Holds one motor and one rotor shaft of a toy quadcopter in mesh. Datum: rotor axis at the body's seam, z up, in mm.

- Rotor shaft 2 thick, in two bronze bushes 4 x 2.5. The gear's hub ends at z -5.95 below them and a collar starts at z 15.45 above.
- Motor can 7 x 20, axis 10.8 inboard, lower face at z -5.9, shaft down. It is pushed in from above with its pinion, 3.5 across, on the shaft, and may be replaced.
- Gear rim, 19.3 across, top at z -7.4. Backlash is 0.09, so the axes must stay parallel and at their distance.
- Body: lower posts at z 0, upper bosses and ribs at z 1.2. Two 1.4 screws pass 16.55 inboard, 6.5 either side. Two 1.34 holes, 2.9 deep, lie 11.7 either side of the rotor axis.
- Lift 0.46 N; stall torque 18.9 mN m at the rotor.
- Warm motor, some oil. 400,000 a year.

With 0.09 mm of backlash, the gear centres can't depend on how two parts are assembled. One moulding therefore holds both axes. PA6 suits the warm motor and the oil, and it is tough enough for press fits.

The tower is 5.8 mm thick and runs from z -5.6 to 15.1. Each bush presses into a 3.92 mm seat against a shoulder and stands 0.2 mm proud, so gear and collar run on bronze. The bushes' centres are 18.6 mm apart, which keeps the shaft upright.

The motor's sleeve holds 12.4 mm of the can. It grips only over the lowest 3 mm, at 6.91 mm, then opens to 7.12 mm, so the motor pushes in and comes out again.

A 1.2 mm plate fills the gap between the body's halves. Its two ears take the screws, and two wings carry 1.4 mm pegs for the body's holes. A gusset stiffens the wings and a web joins sleeve and tower.

The part in build123d (millimetres):

```python
"""Motor holder. Tower for the two bushes and sleeve for the motor, on a plate with two ears for screws and two wings with pegs.

The rotor axis is Z and inboard is -X. Heights are above the floor: the body's seam, z 0 in the brief, is at z 45.5 here.
"""

import math
from build123d import *

ROTOR_SQUARE = 162
ARM = ROTOR_SQUARE / math.sqrt(2)            # centre to rotor axis
DRAFT = 1.0
SEAM_Z = 45.5
CLEAR_D = 1.6
POD_SCREW = (98, 6.5)                        # along and across the arm; they also clamp the motor holder
MODULE = 0.3
PINION_TEETH = 9
WHEEL_TEETH = 63
CENTRES = MODULE * (PINION_TEETH + WHEEL_TEETH) / 2
MOTOR_D = 7
MOTOR_Z = 39.6
BUSH_D = 4
BUSH_LENGTH = 2.5
BUSH_PROUD = 0.2
TOWER_D, TOWER_Z = 5.8, (39.9, 60.6)
SLEEVE_D, SLEEVE_Z = 8.6, (38.8, 52)
EAR_D, EAR_THICK = 4.8, 1.2
WING_R, WING_WIDTH = (10.4, 12.9), 3         # the holder's wings, and where the shells pinch them
WING_PEG_R, WING_PEG_D, WING_PEG_LENGTH = 11.7, 1.4, 2.6      # a peg under each wing is pressed into the lower shell


def polar(r, angle, z=0):
    return Vector(r * math.cos(math.radians(angle)), r * math.sin(math.radians(angle)), z)


def lean(height, angle=DRAFT):
    return abs(height) * math.tan(math.radians(angle))


def post(at, d, root, tip, draft=0.6):
    """A round post or core pin along Z: d at its tip, thicker toward its root."""
    base = Plane((at[0], at[1], root), z_dir=(0, 0, 1 if tip > root else -1))
    if not draft:
        return Solid.make_cylinder(d / 2, abs(tip - root), base)
    return Solid.make_cone(d / 2 + lean(tip - root, draft), d / 2, abs(tip - root), base)


def oblong(width, length, r=0, at=(0, 0), angle=0):
    """A rectangle with round corners, as a face."""
    face = Face(Wire.make_rect(width, length))
    return (face.fillet_2d(r, face.vertices()) if r else face).moved(Location((at[0], at[1], 0), angle))


def teardrop(r1, x2, r2, x1=0):
    """Two circles on the X axis (x2 left of x1) and their common tangents, as a face."""
    a = math.degrees(math.acos((r2 - r1) / (x1 - x2)))
    p, q = ([Vector(x, 0) + polar(r, t) for t in turns] for x, r, turns in ((x1, r1, (-a, 0, a)), (x2, r2, (a, 180, -a))))
    return Face(Wire([Edge.make_three_point_arc(*p), Edge.make_line(p[2], q[0]), Edge.make_three_point_arc(*q), Edge.make_line(q[2], p[0])]))


def drafted(face, root, tip, draft=DRAFT):
    """A face of the XY plane, set at height root and drawn to height tip, narrowing by the draft."""
    way = Vector(0, 0, abs(tip - root))
    solid = Solid.extrude_taper(face, way, draft) if draft else Solid.extrude(face, way)
    return (solid if tip > root else solid.mirror(Plane.XY)).translate((0, 0, root))


def turned(points):
    """A profile of (radius, height), revolved about Z."""
    return Solid.revolve(Face(Wire.make_polygon([(r, 0, z) for r, z in points])), 360, Axis.Z)


def wing_pegs(x=0):
    return [(x, s * WING_PEG_R) for s in (1, -1)]


def holder_ears():
    return [(POD_SCREW[0] - ARM, s * POD_SCREW[1]) for s in (1, -1)]


(low, high), top = TOWER_Z, SLEEVE_Z[1]
seat, grip, can = BUSH_LENGTH - BUSH_PROUD, BUSH_D / 2 - 0.04, MOTOR_D / 2
with BuildPart() as holder:
    with BuildSketch(Plane.XY.offset(SEAM_Z)):
        add(teardrop(TOWER_D / 2 + 0.6, -CENTRES, SLEEVE_D / 2 + 0.6))
        for ear in holder_ears():
            SlotCenterPoint(((ear[0] - CENTRES) / 2, ear[1] / 2), ear, EAR_D)
        SlotOverall(2 * WING_R[1], WING_WIDTH, rotation=90)
        with Locations(*holder_ears()):
            Circle(CLEAR_D / 2, mode=Mode.SUBTRACT)
    extrude(amount=EAR_THICK)
    for width, length, z in ((1.1, 2 * WING_R[0] - 0.8, SEAM_Z + EAR_THICK), (0.95, TOWER_D - 1, top - 1.4)):      # a gusset stiffens the wings
        with BuildSketch(Plane.XY.offset(z)):
            Rectangle(width, length)
    loft()
    for x, d, ends in ((0, TOWER_D, TOWER_Z), (-CENTRES, SLEEVE_D, SLEEVE_Z)):
        add([post((x, 0), d, SEAM_Z, z) for z in ends])
    add([drafted(oblong(CENTRES - 4, 1, at=(-CENTRES / 2 + 0.6, 0)), SEAM_Z, z, 0.6) for z in (low + 0.6, top - 0.6)])
    r, tip = WING_PEG_D / 2, SEAM_Z - WING_PEG_LENGTH
    add([turned([(0, tip), (r - 0.2, tip), (r - 0.03, tip + 0.4), (r, SEAM_Z), (0, SEAM_Z)]).translate((*at, 0)) for at in wing_pegs()])
    with BuildSketch(Plane.XZ):                             # the bushes' seats, each with a lead-in and a shoulder
        Polygon((0, low), (grip + 0.23, low), (grip, low + 0.3), (grip, low + seat), (1.45, low + seat), (1.4, SEAM_Z),
                (1.55, high - seat), (grip, high - seat), (grip, high - 0.3), (grip + 0.23, high), (0, high), align=None)
    revolve(axis=Axis.Z, mode=Mode.SUBTRACT)
    with BuildSketch(Plane.XZ.shift_origin((-CENTRES, 0, 0))):      # the motor's seat grips at its foot and opens upward
        Polygon((0, SLEEVE_Z[0]), (2.1, SLEEVE_Z[0]), (2.1, MOTOR_Z), (can - 0.045, MOTOR_Z), (can - 0.045, MOTOR_Z + 3),
                (can + 0.06, top - 0.3), (can + 0.2, top), (0, top), align=None)
    revolve(axis=Axis((-CENTRES, 0, 0), (0, 0, 1)), mode=Mode.SUBTRACT)

result = holder.part
```
